- The side arm of a clamping jaw: it ends in a digging point, and behind the hinge in a tail that a cylinder pushes.
- Datum: x forward of the hinge, z up from the floor, jaw open.
- Hinge at (0, 668): a 50 mm sleeve passes through.
- Rod pin at (−138, 614): a boss with a 38 mm spigot passes through; its retainer's M10 bolt is at (−105, 638).
- Two 60 mm square tubes on their corners butt against the inner face, centres (53, 783) and (333, 882). So does a 50 × 8 strip at (603, 870), sloping down 20°.
- Point at (675, 839).
- Loads: 16.5 kN on the point, upward and 15° back; 19.6 kN on the tail.
- Stones and wet soil. 1,000 a year.

The point decides the steel. About 60 mm behind it the arm is 31 mm deep, and 16.5 kN × 52 mm / (10 × 31²/6) ≈ 535 MPa. S355 would bend, and the tip also has to resist stones. So the arm is 10 mm wear plate, 450 HB, laser cut in one piece and preheated for welding.

It is a crescent. The hollow inner edge leaves room for the load, and the depth grows from the point to about 116 mm between the tubes, following the moment. Both tubes land wholly on the plate, with about 5 mm above the front tube's top corner.

The sleeve and spigot holes are 1 mm larger than their parts, so the weld can take up the fit. Radius 38 round the hinge leaves about 13 mm of plate below the sleeve; radius 45 round the rod pin leaves about 25 mm. An 11 mm hole takes the retainer's bolt.

The model, in OpenSCAD:

```openscad
// Arm, lying flat: y is the height from the floor, the brief's z; z = 0 is the middle of the plate.

$fn = 96;
ARC_STEPS = 120;  // per arc of the outline, fine enough for the long ones

PLATE = 10;
FIT_UP = 1;  // a seat is this much larger than its sleeve or spigot, which lies against one side; the weld fills the rest
HINGE = [0, 668];
ROD_PIN = [-138, 614];
KEEPER_ARM = 41;
KEEPER_TURN = 36;
BOLT_HOLE = 11;
SLEEVE_D = 50;
SPIGOT_D = 38;
POINT_R = 3;
TAIL_R = 45;
TAIL_ARC = [146, 300];
ARM_CROWN = [372, 926];
ARM_POINT = [[680, 850], [675, 839]];
ARM_THROAT = [[389, 840], [53, 696], [43, 683]];
HUB_R = 38;  // round the sleeve
HUB_ARC = [0, 245];

function polar(centre, radius, angle) = centre + radius * [cos(angle), sin(angle)];

function arc_centre(a, b, c) =
    let (u = b - a, v = c - a, uu = u * u, vv = v * v)
    a + [v.y * uu - u.y * vv, u.x * vv - v.x * uu] / (2 * cross(u, v));

// Points from a through b towards c; c itself is left to the next piece of the outline.
function three_point_arc(a, b, c) =
    let (
        centre = arc_centre(a, b, c),
        start = a - centre,
        sweep = 2 * atan2(cross(b - a, c - b), (b - a) * (c - b))
    )
    [for (i = [0 : ARC_STEPS - 1])
        polar(centre, norm(start), atan2(start.y, start.x) + sweep * i / ARC_STEPS)];

module round_hole(centre, d) {
    translate(centre) cylinder(d = d, h = 2 * PLATE, center = true);
}

// The play lies above the piece.
module round_seat(centre, d) {
    round_hole(polar(centre, FIT_UP / 2, 90), d + FIT_UP);
}

tail = [for (a = [TAIL_ARC[1], (TAIL_ARC[0] + TAIL_ARC[1]) / 2, TAIL_ARC[0]]) polar(ROD_PIN, TAIL_R, a)];
hub = [for (a = [HUB_ARC[0], 270, HUB_ARC[1]]) polar(HINGE, HUB_R, a)];

module outline() {
    polygon(concat(
        three_point_arc(tail[0], tail[1], tail[2]),
        three_point_arc(tail[2], ARM_CROWN, ARM_POINT[0]),
        [ARM_POINT[0]],
        three_point_arc(ARM_POINT[1], ARM_THROAT[0], ARM_THROAT[1]),
        three_point_arc(ARM_THROAT[1], ARM_THROAT[2], hub[0]),
        three_point_arc(hub[0], hub[1], hub[2]),
        [hub[2]]
    ));
}

module arm() {
    linear_extrude(height = PLATE, center = true)
        // round the two corners of the point
        offset(r = POINT_R) offset(delta = -POINT_R) {
            outline();
            // fillet the inner corner where the hub meets the lower edge
            intersection() {
                offset(r = -PLATE) offset(delta = PLATE) outline();
                translate(hub[2]) circle(r = PLATE);
            }
        }
}

difference() {
    arm();
    round_seat(HINGE, SLEEVE_D);
    round_seat(ROD_PIN, SPIGOT_D);
    round_hole(polar(ROD_PIN, KEEPER_ARM, KEEPER_TURN), BOLT_HOLE);
}
```
